Drag on the follower of a wood copy lathe tries to twist the upright plunger that carries it, and a guide inside the carriage has to take that twist while the plunger slides. A ball roller, 26 mm across and 8 mm wide, stands on an arm with its middle 70 mm in front of the plunger's axis, and its own axis travels from 14.3 to 109.3 mm above the carriage floor; two M6 screws come up through that floor, 20 mm to each side of the roller's path, and stand 13.8 mm out of it, the top plate is 136.6 mm above the floor, and housings begin 9 mm in front of the roller's middle. Up to 195 N of drag acts 118 mm behind the plunger, where play may let the follower wander no more than 0.1 mm; 300 a year, in some wood dust.

The roller presses sideways with 195 × 118 / 70 = 329 N. Its way is 26.04 mm wide, so 0.04 mm of play becomes 0.07 mm at the follower.

The way is open at the floor and closed at the top by a bridge 11 mm high. A free leg, 14 × 12.7 mm in section, would bend 0.24 mm with the roller 109 mm up (F L³ / 3 E I), six times the play. The bridge makes both legs share the push. The open foot lets the roller come down to 1.3 mm above the floor.

The fork is sawn from bright C45 flat bar, 54 × 12.7 mm, so only its feet and the way need machining. C45 stands up to the hard bearing ring better than mild steel. Each foot has an M6 thread 15 mm deep in the middle of its leg. The height of 134.3 mm leaves 2.3 mm under the top plate.

CAD program (build123d, mm):

```python
"""Torque fork. Stands on the carriage's floor; the roller runs between its legs over its whole travel.

z = 0 is the top of the lathe's bed guides, 108.3 above that floor; x = 0 is the middle of the roller's path.
"""

from build123d import *

X, Y, Z = Vector(1, 0, 0), Vector(0, 1, 0), Vector(0, 0, 1)
ADD = Mode.ADD
CUT = Mode.SUBTRACT
PL13 = 12.7
BED_Z = 835
CARRIAGE_LOW = -121
ROLLER_D = 26
QUILL_TRAVEL = (-21, 24)
PRELOAD_Z = 540
PRELOAD_L = 40
SPRING_L = 220
COLLAR_L = 24
SPRING_Z = PRELOAD_Z + PRELOAD_L
TORQUE_Z = SPRING_Z + SPRING_L + COLLAR_L / 2
FORK_W = 53.975
FORK_TOP = 26
FORK_GAP = ROLLER_D + 0.04
FORK_SCREWS = (-20, 20)
FORK_FOOT, FORK_THROAT = CARRIAGE_LOW + PL13, TORQUE_Z + QUILL_TRAVEL[1] + 1 - BED_Z
PITCH = {3: 0.5, 4: 0.7, 5: 0.8, 6: 1, 8: 1.25, 10: 1.5, 12: 1.75, 14: 2, 16: 2}


def at(x=0, y=0, z=0, way=Z, across=None):
    """A place whose z points along way, and whose x along across."""
    across = across or (Y if abs(way.X) > 0.5 else X)
    return Plane(origin=(x, y, z), x_dir=across, z_dir=way).location


def both(size):
    return -size, size


def outline(points):
    """A sketch through corners (u, v), or (u, v, radius) where they are rounded."""
    with BuildSketch() as sketch:
        with BuildLine():
            Polyline(*[p[:2] for p in points], close=True)
        make_face()
        for u, v, radius in (p for p in points if len(p) == 3):
            fillet(sketch.vertices().sort_by_distance((u, v, 0))[0], radius)
    return sketch.sketch


def slot(a, b, width):
    with BuildSketch() as sketch:
        SlotCenterPoint(((a[0] + b[0]) / 2, (a[1] + b[1]) / 2), b, width)
    return sketch.sketch


def slab(axis, shape, start, end, mode=ADD):
    """Extrudes corners or a sketch along an axis: "X" takes (y, z), "Y" (x, z), "Z" (x, y)."""
    plane, way = {"X": (Plane.YZ, X), "Y": (Plane.XZ, Y), "Z": (Plane.XY, Z)}[axis]
    sketch = outline(shape) if isinstance(shape, list) else shape
    extrude(Pos(way * start) * (plane * sketch), end - start, dir=way, mode=mode)


def block(xs, ys, zs, mode=ADD):
    with Locations((sum(xs) / 2, sum(ys) / 2, sum(zs) / 2)):
        Box(abs(xs[1] - xs[0]), abs(ys[1] - ys[0]), abs(zs[1] - zs[0]), mode=mode)


def rods(d, places, way, length, mode=ADD):
    with Locations(*[at(*p, way) for p in places]):
        Cylinder(d / 2, length, align=(Align.CENTER, Align.CENTER, Align.MIN), mode=mode)


def holes(d, places, way, depth):
    rods(d, places, way, depth, CUT)


def core(d):
    """The tap drill of a coarse thread."""
    return round(d - PITCH[d] + 0.01, 1)


def tapped(d, places, way, depth):
    """Blind threads, with the core hole three pitches deeper."""
    holes(d, places, way, depth)
    holes(core(d), places, way, depth + 3 * PITCH[d])


with BuildPart() as part:
    block(both(FORK_W / 2), both(PL13 / 2), (FORK_FOOT, FORK_TOP))
    slab("Y", slot((0, FORK_FOOT), (0, FORK_THROAT), FORK_GAP), *both(PL13 / 2), CUT)
    tapped(6, [(x, 0, FORK_FOOT) for x in FORK_SCREWS], Z, 15)

result = part.part
```
